Needed: the bridge that carries the crank drive of a small test boat over its water channel. The push rod's axis is x = y = 0, and z = 0 is the bridge's underside.

- It joins two polycarbonate walls, 6 mm thick, with inner faces at x = ±44 and top edges at z = 10 from y = −112 to 84. Each wall has two slots 5.2 mm high, from z = −0.1. One is 16.1 mm long at y = 60, the other 16.6 mm at y = −60.
- A rod guide comes up from below. Its spigot is 35.9 mm across, and its 66 mm flange lies against the underside.
- Four M5 studs on a 53 mm circle, on the x and y axes, tie guide and drive together.
- The drive pushes and pulls with 30 N along the rod, 5 times a second.
- Guide and rod must stay square to the channel.

It works wet and outdoors, and five are made a year.

The walls are polycarbonate, so I make the bridge of the same plastic. It bonds with the same cement and swells and shrinks with them.

It is a milled plate, 88 × 170 × 10 mm, which fits between the walls and ends level with their tops. Its long edges give about 1,500 mm² of bonding face on each side, beside the tenons. Four tenons, 16 mm long and 5 mm thick, pass through the wall slots and set its height and squareness while the cement cures. Their ends are chamfered to enter easily, and round reliefs at their roots clear the cutter.

A 36 mm hole centres the guide's spigot with 0.1 mm of play. Four 5.5 mm holes take the studs.

Strength is no issue. Across the 88 mm span, 30 N gives 660 N mm. At the middle, less the large hole and two stud holes, 123 mm of width remains, so the stress is 660 / 2,050 = 0.3 MPa.

CAD program (build123d, mm):

```python
"""Top plate."""

from math import cos, radians, sin
from build123d import *

CLEAR = {3: 3.4, 4: 4.5, 5: 5.5}
LEAD_IN = 0.4
CHANNEL_W, WALL_T, PLATE_T = 100, 6, 5
INSIDE_W = CHANNEL_W - 2 * WALL_T
TOP_T = 10
TOP_AFT_Y = -86
TOP_FORE_Y = 84
TOP_TENON_Y = (60, -60)
TENON_L = 16
TENON_RELIEF_D = 3
THROAT_D = 36  # takes the guide's spigot
STUD_R = 26.5


def polar(r, angle):
    return r * cos(radians(angle)), r * sin(radians(angle))


def rims(part, z, radius):
    """The circular edges of that radius at height z."""
    return part.edges().filter_by(GeomType.CIRCLE).filter_by(lambda e: abs(e.radius - radius) < 0.001 and abs(e.arc_center.Z - z) < 0.001)


def plate_outline(aft, fore, tenons=()):
    with BuildSketch() as outline:
        with Locations((0, (aft + fore) / 2)):
            Rectangle(INSIDE_W, fore - aft)
        for y in tenons:
            with Locations((0, y)):
                Rectangle(CHANNEL_W, TENON_L)
            chamfer(outline.vertices().filter_by(lambda v: abs(v.X) > CHANNEL_W / 2 - 0.01 and abs(v.Y - y) < TENON_L), LEAD_IN)
    return outline.sketch


def tenoned_plate(aft, fore, tenons):
    with BuildPart() as plate:
        with BuildSketch():
            add(plate_outline(aft, fore, tenons))
            with Locations(*[(0, y) for y in tenons]), GridLocations(INSIDE_W + TENON_RELIEF_D, TENON_L, 2, 2):
                Circle(TENON_RELIEF_D / 2, mode=Mode.SUBTRACT)
        extrude(amount=PLATE_T)
    return plate.part


STUDS = [polar(STUD_R, angle) for angle in range(0, 360, 90)]

with BuildPart() as plate:
    add(tenoned_plate(TOP_AFT_Y, TOP_FORE_Y, TOP_TENON_Y))
    extrude(plate_outline(TOP_AFT_Y, TOP_FORE_Y), TOP_T)
    Hole(THROAT_D / 2)
    with Locations(*STUDS):
        Hole(CLEAR[5] / 2)
    chamfer(rims(plate, TOP_T, THROAT_D / 2), LEAD_IN)

result = plate.part
```
